A wheeled robot has free-rolling idler wheels beside the gaps between its tyres, which carry it over kerb edges. Each idler turns on an axle standing out from an aluminium post. The post is an eccentric, and turning it tightens a chain, so the axle must also serve to turn the post and then let it be locked.

Measured outward from the post's face, in mm:

- Post: thread M16 x 1.5, 17 deep, with an 11 mm hole running on through to the hull. The axle goes in with sealing thread locker.
- Wheel: nylon hub, plain bore 20, from 0.2 to 34.8; tyre from 0 to 30.
- Locking: an M10 bolt, 100 long with a 16 mm hexagon head, passes through post and axle into a nut in the hull.
- Load: 1.2 kN across the axle at the middle of the tyre, when two idlers carry the loaded robot.
- Slow turning, no regular greasing, mud and road salt.
- 100 a year.

Three jobs meet in one turned part: a journal for the wheel, a spanner head for the post and a sleeve for the locking bolt. Stainless 303 turns easily and resists salt far better than plain steel, which matters under a plain nylon bore.

The journal is 19.9 mm, to run in the 20 mm hub, and 35 long, 0.4 more than the hub, so tightening never pinches the wheel. It starts from hexagon bar, so the 30 mm head needs no milling; it keeps the wheel on and takes a spanner.

A 14 mm long M16 stud screws into the post, and the journal's shoulder seats on the post's face. The thread locker lets the spanner turn the post back without unscrewing the axle. The 10.5 mm bore lets the M10 bolt clamp axle and post to the hull together.

Next to the shoulder the stud has an undercut, 13.7 in diameter and 4 wide. Without it the thread would have to stop at least one pitch, 1.5 mm, short of the shoulder, and the full 16 mm there would jam in the mouth of the post's thread before the shoulder could seat. The undercut leaves 10 mm of thread.

The undercut is also the weakest section, 13.7 outside and 10.5 inside. Its far end lies 15 + 4 = 19 mm from the middle of the tyre. Even with no help from the shoulder, 1.2 kN x 19 mm = 22.8 N·m gives about 138 MPa there, and 303 yields at about 190.

CAD program (CadQuery, mm):

```python
"""Idler axle. A spanner on its head turns the post; the bolt through its bore locks both to the hull."""

import math
import cadquery as cq

RUN = 0.05  # taken off the journal's radius, so that the wheel turns freely on it
IDLER_AXLE, IDLER_HEAD, IDLER_STUD, IDLER_BORE = (20, 35), (30, 6), 14, 10.5
IDLER_UNDERCUT = (13.7, 4)  # diameter and width; the thread runs out in it, so that the shoulder seats on the post

(diameter, length), (flats, head), (neck, width) = IDLER_AXLE, IDLER_HEAD, IDLER_UNDERCUT
r = diameter / 2 - RUN

axle = (
    cq.Workplane("XZ")
    .polyline([
        (0, -IDLER_STUD), (7, -IDLER_STUD), (8, 1 - IDLER_STUD), (8, -width), (neck / 2, -width), (neck / 2, 0),
        (r - 0.5, 0), (r, 0.5), (r, length), (0, length),
    ])
    .close()
    .revolve(360, (0, 0, 0), (0, 1, 0))
)
hexagon = (
    cq.Workplane("XY", origin=(0, 0, length))
    .polygon(6, flats / math.cos(math.pi / 6))
    .extrude(head)
)
axle = axle.union(hexagon).faces(">Z").workplane(origin=(0, 0, 0)).hole(IDLER_BORE)

result = axle
```
